We need the first length of the robot's water main, from the inlet valve at the rear up to the jet valve. Both valves have press sleeves for 60.3 mm tube that take 25 mm of it.

Datum is the inlet end, which points straight back. The upright run stands 200 mm ahead of it, and the upper end is 570 mm above it. A pipe clamp, 45 mm wide, holds the upright run 230 mm above the inlet's axis. At 330 mm a valve on a 44 mm long saddle, with a 16.5 mm bore, taps water from the front side for the robot's own sprays.

Flow is up to 400 l/min at 12 bar, of hydrant water, and some of it may stay in the pipe between jobs. One piece.

The sleeves fix the outside at 60.3 mm. Water left standing must not rust the pipe inside, so I take stainless 304 with a 3 mm wall, bent cold and painted outside.

One 90° bend of 120 mm radius, about two diameters, turns the water upward without an elbow fitting and its two extra joints. It leaves 80 mm of straight tube at the inlet, where the sleeve needs 25. The bend ends 120 mm above the inlet's axis, well below the clamp.

The saddle's hole is 16.5 mm, drilled through the front wall only.

The bore of 54.3 mm carries 400 l/min at 0.00667 / 0.00232 = 2.9 m/s, so little pressure is lost here. At 12 bar the wall sees 1.2 × 54.3 / (2 × 3) = 11 MPa; the thickness is for bending, pressing and the clamp.

The model, in OpenSCAD:

```openscad
// Riser, placed as on the robot: the middle of its inlet end is at (-495, 1600, 470), y points back and z up.

$fn = 192;
eps = 0.01;

RISER_X = -495;
RISER_Y = 1400;
RISER_D = 60.3;
WALL = 3;
BEND_R = 120;

INLET_Y = 1600;
INLET_Z = 470;
JET_VALVE_Z = 1040;

SADDLE_Z = 800;
SADDLE_HOLE_D = 16.5;
SADDLE_HOLE_DEPTH = 6;

// A bent rod from the inlet to the jet valve, longer by over at both ends.
module rod(d, over = 0) {
    bend_y = RISER_Y + BEND_R;
    bend_z = INLET_Z + BEND_R;

    // inlet leg
    translate([RISER_X, bend_y - eps, INLET_Z])
        rotate([-90, 0, 0])
            cylinder(d = d, h = INLET_Y - bend_y + eps + over);

    // bend
    translate([RISER_X, bend_y, bend_z])
        rotate([90, 0, 90])
            rotate([0, 0, 180])
                rotate_extrude(angle = 90)
                    translate([BEND_R, 0])
                        circle(d = d);

    // upright leg
    translate([RISER_X, RISER_Y, bend_z - eps])
        cylinder(d = d, h = JET_VALVE_Z - bend_z + eps + over);
}

// A bent tube.
module pipe(d, wall) {
    difference() {
        rod(d);
        rod(d - 2 * wall, over = 1);
    }
}

difference() {
    pipe(RISER_D, WALL);

    // saddle hole, through the front wall only
    translate([RISER_X, RISER_Y - RISER_D / 2 + SADDLE_HOLE_DEPTH, SADDLE_Z])
        rotate([90, 0, 0])
            cylinder(d = SADDLE_HOLE_D, h = SADDLE_HOLE_DEPTH + 1);
}
```
